Part: the stiff plate of the left thigh cuff on a hip exoskeleton. It passes the leg link's push to a soft pad and anchors the strap.

Datum: thigh axis at the pad's mid-height. Angles run from the front, positive toward the outer side.

- Pad, with its cloth: outer radius 76. In front it reaches 42 above and below the datum; from 25 degrees outward it narrows evenly, to 25 above and below at its outer end, at 66 degrees.
- Link end: a 22 mm wide block in front, on a 5 mm cross pin at radius 85, 10 below the datum. The cuff tilts 15 degrees each way on it. The block's sloped back, from 31 above the pin to 9 below, lands on the plate as the stop.
- Strap: 38 x 1.5 webbing, centred 10 below the datum. One end is sewn on near -49 degrees.
- Buckle: a flat-bottomed socket, 41 x 43.5, near +48 degrees, with two 2.2 mm screws 24 apart.

Loads on the pin: 65 N fore and aft, 100 N sideways. It is worn over clothes, in rain. 120 a year.

Ears, strap bar and buckle seat all grow out of one curved sheet. Sintered PA12 gives them in one piece and needs no tool; it is dyed, not painted, because strap and clothes rub on it.

The sheet is 3 mm thick and follows the pad's 76 mm radius from 60 degrees outward to 42 inward. In front it rises to 28 above the datum. The block's slope ends 21 above it, so the stop always lands on plate.

The sheet's lower edge rises evenly from 40 below the datum at 25 degrees to 25 below at 60, and so stays 2 mm inside the pad's edge. With a straight edge the lower outer corner would miss the pad: between 30 and 60 degrees it would hang up to 10 mm below the pad's edge, hard and bare, 6 mm off the thigh, where a sideways push could press it into the leg.

Two ears, 5 mm thick, stand 0.3 mm clear of the block. A sideways push of 100 N bends one of them over about 7 mm: some 15 MPa, well within what PA12 bears.

The strap is sewn round a fixed 4 mm bar between two cheeks. A tapered tail behind the bar fills the sewn loop, so the loop can't turn. At the other end a flat pad is built up on the curve, with pilot holes for the buckle's screws.

The part in build123d (millimetres):

```python
"""Cuff plate left."""

import functools
import math
from build123d import *

SEAM = 0.3  # gap between sintered pieces
PILOT_D = 1.75
THIGH_R = 70
PAD_T = 5
CLOTH_T = 1
PLATE_R = THIGH_R + PAD_T + CLOTH_T
CUFF_PLATE_T = 3
PAD_H = 74
PLATE_ARC, PLATE_Y, PLATE_WING = (60, -42), (-40, 28), 12
PLATE_RISE = (25, -25)  # from this angle outward the lower edge rises, to this height at the outer end, and stays inside the pad's edge
CUFF_PIN_D, EAR_T, EAR_R = 5, 5, 5.5
BLOCK_W = 22
STRAP_W = 38
STRAP_T = 1.5
STRAP_Y = -10
PIVOT = (PLATE_R + CUFF_PLATE_T + 6, STRAP_Y)  # in line with the strap, so that its pull doesn't tip the cuff
BAR_D, BAR_TAIL, BAR_ANGLE = 4, 8, -49  # the strap's fixed bar
BUCKLE_ANGLE, BUCKLE_SEAT = 48, 14  # where the buckle lies on the plate, and how far its joint is past there
BUCKLE_W = 43.5
BUCKLE_SOCKET = 41
BUCKLE_SCREWS = ((-36, -12), (-36, 12))


def outline(corners, plane=Plane.XY):
    """A sketch through corners (x, y) or (x, y, radius)."""
    clockwise = sum(a[0] * b[1] - a[1] * b[0] for a, b in zip(corners, [*corners[1:], corners[0]])) < 0
    with BuildSketch() as sketch:
        Polygon(*[c[:2] for c in (corners[::-1] if clockwise else corners)], align=None)
        for x, y, radius in (c for c in corners if len(c) == 3):
            fillet(sketch.vertices().sort_by_distance((x, y, 0))[0], radius)
    return plane * sketch.sketch


def posts(points, d, z0, z1, mode=Mode.ADD):
    with Locations(*[(x, y, (z0 + z1) / 2) for x, y in points]):
        Cylinder(d / 2, abs(z1 - z0), mode=mode)


def holes(points, d, z0, z1):
    posts(points, d, z0, z1, Mode.SUBTRACT)


def block(xs, ys, zs, mode=Mode.ADD):
    with Locations(tuple(sum(span) / 2 for span in (xs, ys, zs))):
        Box(*(abs(b - a) for a, b in (xs, ys, zs)), mode=mode)


def about(middle, size):
    return middle - size / 2, middle + size / 2


def curled(zone, start, radius, angle, thick):
    """The zone of a flat blank that begins at x = start, rolled to an inside radius: up if the angle is positive."""
    way, box, neutral = math.copysign(1, angle), zone.bounding_box(), radius + thick / 2
    centre = thick / 2 + way * neutral
    axis = Axis((start, 0, centre), (0, -way, 0))
    section = lambda more: Face(Wire.make_polygon([(start, box.min.Y - more, 0), (start, box.max.Y + more, 0), (start, box.max.Y + more, thick), (start, box.min.Y - more, thick)]))
    if zone.area > 0.99999 * box.size.Y * neutral * math.radians(abs(angle)):
        return Solid.revolve(section(0), abs(angle), axis)
    lay = lambda p, r: Vector(start + r * math.sin((p.X - start) / neutral), p.Y, centre - way * r * math.cos((p.X - start) / neutral))
    sheet = Solid.revolve(section(2).rotate(axis, -2), abs(angle) + 4, axis)
    for wire in (zone.outer_wire(), *zone.inner_wires()):
        fence = []
        for edge in wire.edges():
            rails = [[lay(edge @ (i / 24), r) for i in range(25)] for r in (radius - 1, radius + thick + 1)]
            if edge.bounding_box().size.X < 1e-4:
                fence.append(Face(Wire.make_polygon([rails[0][0], rails[0][-1], rails[1][-1], rails[1][0]])))
            else:
                fence.append(Face.make_surface_from_curves(*[Edge.make_spline(rail, parameters=list(range(25))) for rail in rails]))
        parts = ShapeList(sheet.split(Shell(fence), Keep.ALL))
        sheet = min(parts, key=lambda s: s.bounding_box().size.Y) if wire.is_same(zone.outer_wire()) else parts.sort_by(SortBy.VOLUME)[-1]
    return sheet


def bend_length(radius, angle, thick):
    return (radius + thick / 2) * math.radians(abs(angle))


def folded(blank, thick, *runs):
    """A flat blank, rolled. Each run is a heading in the flat and its bends: (flat before it, inside radius, angle)."""
    far = 2000
    strip = lambda x0, x1: Face(Wire.make_polygon([(x0, -far), (x1, -far), (x1, far), (x0, far)]))
    within = lambda flat, x0, x1: cut.faces() if x1 - x0 > 1e-6 and (cut := flat & strip(x0, x1)) else []
    base, parts = blank.face(), []
    for heading, bends in runs:
        place, flat, x = Rot(0, 0, heading), blank.face().rotate(Axis.Z, -heading), bends[0][0]
        base = Sketch(base.faces()) - place * strip(x, far)
        for (_, radius, angle), after in zip(bends, [*(b[0] for b in bends[1:]), far]):
            length, way = bend_length(radius, angle, thick), math.copysign(1, angle)
            parts += [place * curled(zone, x, radius, angle, thick) for zone in within(flat, x, x + length)]
            centre = Pos(x, 0, thick / 2 + way * (radius + thick / 2))
            place, x = place * centre * Rot(0, -angle, 0) * centre.inverse() * Pos(-length, 0, 0), x + length
            parts += [place * Solid.extrude(zone, (0, 0, thick)) for zone in within(flat, x, x + after)]
            x += after
    return parts + [Solid.extrude(zone, (0, 0, thick)) for zone in base.faces()]


def round_thigh(angle, r, y=0):
    """A place on the cuff, that far outward from its front; z points away from the thigh, x toward its inner side."""
    return Rot(0, 90 - angle, 0) * Pos(0, y, r)


BAR_R = PLATE_R + STRAP_T + BAR_D / 2
BUCKLE_PLACE = round_thigh(BUCKLE_ANGLE, PLATE_R + CUFF_PLATE_T + 1, STRAP_Y) * Rot(0, 0, 180) * Pos(BUCKLE_SEAT, 0, 0)


@functools.cache
def make_cuff_plate_right():
    arc = PLATE_ARC[0] - PLATE_ARC[1]
    length, front, (low, high) = bend_length(PLATE_R, arc, CUFF_PLATE_T), bend_length(PLATE_R, PLATE_ARC[0], CUFF_PLATE_T), PLATE_Y
    rise = bend_length(PLATE_R, PLATE_ARC[0] - PLATE_RISE[0], CUFF_PLATE_T)
    blank = outline([(0, PLATE_RISE[1], 10), (rise, low, 40), (length, low, 2), (length, high - 8, 6), (front + 14, high, 30), (front - 24, high, 20), (front - 46, PLATE_WING + 6, 30), (0, PLATE_WING, 12)])
    with BuildPart() as plate:
        with Locations(BUCKLE_PLACE):
            block((-BUCKLE_SOCKET, -BUCKLE_SEAT), about(0, BUCKLE_W - 10), (-10, 0))  # flat seat of the buckle
        Cylinder(PLATE_R + 1, 2 * PAD_H, rotation=(90, 0, 0), mode=Mode.SUBTRACT)
        add([round_thigh(PLATE_ARC[0], PLATE_R) * part for part in folded(blank, CUFF_PLATE_T, (0, [(0, PLATE_R, -arc)]))])
        with Locations(BUCKLE_PLACE):
            holes(BUCKLE_SCREWS, PILOT_D, -10, 0)
        bar, flank = round_thigh(BAR_ANGLE, BAR_R, STRAP_Y), BAR_D / 2 - 0.1  # the strap is sewn round a bar that fills its loop
        extrude(bar * outline([(0, -flank), (BAR_TAIL, -flank, 0.8), (BAR_TAIL, 0.2, 0.8), (0, flank)], Plane.XZ), STRAP_W / 2 + 2, both=True)
        with Locations(bar):
            Cylinder(BAR_D / 2, STRAP_W + 4, rotation=(90, 0, 0))
            for s in (-1, 1):
                block((-13, BAR_TAIL + 0.5), about(s * (STRAP_W / 2 + 2.2), 3), (-3.4, BAR_D / 2 + 0.3))
        for s in (-1, 1):
            with BuildSketch(Plane.XY.offset(s * (BLOCK_W / 2 + SEAM))), Locations(PIVOT):
                Circle(EAR_R)
                Rectangle(PIVOT[0] - PLATE_R, 2 * EAR_R, align=(Align.MAX, Align.CENTER))
                Circle((CUFF_PIN_D + SEAM) / 2, mode=Mode.SUBTRACT)
            extrude(amount=s * EAR_T)
    return plate.part


piece = make_cuff_plate_right()

with BuildPart() as other:
    add(piece)
    mirror(about=Plane.YZ, mode=Mode.REPLACE)

result = other.part
```
